This lid closes a drone's 6.4 kg lithium pack, which drops through an opening of 98.8 × 216.8 mm in the deck. z = 0 is the deck, the origin the middle of the opening.

The pack's case is 98 × 216 mm with 8 mm corners. A tongue of 95.4 × 213.4 mm stands 2 mm up round its rim. The lid carries the pack on the deck; landing makes that 750 N. Two turn buttons hold it down: their fingers pass at 3.3 mm height and reach in to y = ±109.5 near x = −10.

A plug of 16 × 68 mm faces down at x = 64, outside the case, up to z = 23.5. Its 43 mm wide tail enters the pack. The handle is screwed on at (0, ±62) with 4.2 mm tapping screws; its bar passes 12 mm above its feet. A 14 mm thick protection module lies under the lid, above cells that end at z = −7. Add a 12 mm button and an 8 × 36 mm gauge.

It gets wet, and must not feed a fire. 20,000 a year.

The lid is a 2.5 mm shell in flame-retardant PC-ABS, moulded, with a 2 mm deep rebate that takes the case's tongue for welding.

A 3 mm flange sticks out 7 mm at each end. It rests on the deck below and lies under the buttons' fingers above. Half of 750 N, 3.7 mm from the lid's wall, bends its 78 mm length with about 12 MPa.

A trough 16 mm deep runs under the handle. With the bar 12 mm up, fingers have 28 mm, though the handle stays low. The trough's underside, at z = 13.5, also seats the protection module, which then ends 6.5 mm above the cells.

A side head, 26 mm high, hoods the plug and is open below, so it can get wet. A bulkhead parts it from the cells, with a notch in which the plug's tail is bonded. Two posts take the handle's screws.

Without a vent, gas from a failing cell would burst the welded pack, perhaps in someone's hand. So the lid's roof has a 20.2 mm hole at (−28, −84), across from the button, for a watertight vent plug. Its membrane breathes as the pack warms and cools, and gives way at 0.1 bar to free a 16 mm bore.

An 18 Ah cell can give off some 90 litres of hot gas in ten seconds. A surge of twice that flow, 18 litres a second, narrows to about 0.6 of the 16 mm bore's 201 mm² and so leaves at about 150 m/s, which takes ½ × 0.4 kg/m³ × 150² = 4.5 kPa, or 0.05 bar. A 12 mm plug, with a bore of about 8 mm, would take sixteen times as much, 0.7 bar. Cells differ, so a pack with one cell driven to failure must still prove the vent. The gas blows upward beside the handle: nobody should carry a pack that swells or hisses.

The part in CadQuery (millimetres):

```python
"""Battery lid."""

import math
import cadquery as cq


def tan(angle):
    return math.tan(math.radians(angle))


def pair(x, y):
    return [(x, y), (x, -y)]


WELL_X = 176
POST_D = 9
POST_PILOT = 3.4
SOCKET_X = 240
PACK_L = 98
PACK_W = 216
PACK_WALL = 2.5
PACK_R = 8
LID_H = 32
HEAD_H = 26
HANDLE_Y = 62
BUTTON_AT = (-28, 84)
GAUGE_AT = (-38, 0)
VENT_AT, VENT_HOLE = (-28, -84), 20.2
LID_FLANGE = 3
TROUGH = (56, 96)
TROUGH_DEPTH = 16
PLUG_TAIL_W = 43


def panel(length, width, radius, height, at=(0, 0, 0), taper=0):
    """A block on a rectangle with round corners, that narrows by its taper."""
    sketch = cq.Sketch().rect(length, width).vertices().fillet(radius).reset()
    return cq.Workplane("XY", origin=at).placeSketch(sketch).extrude(height, taper=taper)


def lid_body(inset=0):
    """The lid, with a trough for the fingers under the handle, and the head that hoods the plug."""
    body = panel(PACK_L - 2 * inset, PACK_W - 2 * inset, PACK_R - inset, LID_H - inset, taper=1.5)
    body = body.faces(">Z").edges().fillet(4 - inset)
    head = panel(50 - 2 * inset, 80 - 2 * inset, 6 - inset, HEAD_H - inset, (SOCKET_X - WELL_X - 11, 0, 0), taper=1.5)
    trough = panel(*(size + 2 * inset for size in TROUGH), PACK_R + inset, -TROUGH_DEPTH - inset, (0, 0, LID_H), taper=5)
    return body.union(head).cut(trough)


part = (
    lid_body()
    .union(panel(PACK_L - 20, PACK_W + 14, 4, LID_FLANGE, taper=2))
    .cut(lid_body(PACK_WALL))
)

# A bulkhead parts the head from the cells. The plug's tail is bonded into its notch, which locates the plug and seals the pack
bulkhead = (
    cq.Workplane("XZ")
    .polyline([
        (PACK_L / 2 - PACK_WALL, 0),
        (PACK_L / 2, 0),
        (PACK_L / 2 + 0.3, HEAD_H),
        (PACK_L / 2 - PACK_WALL - HEAD_H * tan(1.5), HEAD_H),
    ])
    .close()
    .extrude(38, both=True)
)
notch = (
    cq.Workplane("XY", origin=(PACK_L / 2, 0, 0))
    .rect(10, PLUG_TAIL_W + 0.7)
    .extrude(HEAD_H - PACK_WALL, taper=0.6)
)
part = (
    part.union(bulkhead)
    .cut(notch)
    .cut(panel(PACK_L - 2.4, PACK_W - 2.4, PACK_R - 1.2, 2))
)

roof = LID_H - PACK_WALL
for x, y in pair(0, HANDLE_Y):
    post = cq.Workplane("XY", origin=(x, y, roof)).circle(POST_D / 2).extrude(-14, taper=1)
    pilot = cq.Workplane("XY", origin=(x, y, LID_H)).circle(POST_PILOT / 2).extrude(-14.5)
    part = part.union(post).cut(pilot)

button = cq.Workplane("XY", origin=(*BUTTON_AT, roof)).circle(12.2 / 2).extrude(PACK_WALL)
vent = cq.Workplane("XY", origin=(*VENT_AT, roof)).circle(VENT_HOLE / 2).extrude(PACK_WALL)  # its plug lets out the gas of a failing cell
gauge = panel(8.2, 36.2, 2, PACK_WALL, (*GAUGE_AT, roof))

result = part.cut(button).cut(vent).cut(gauge)
```
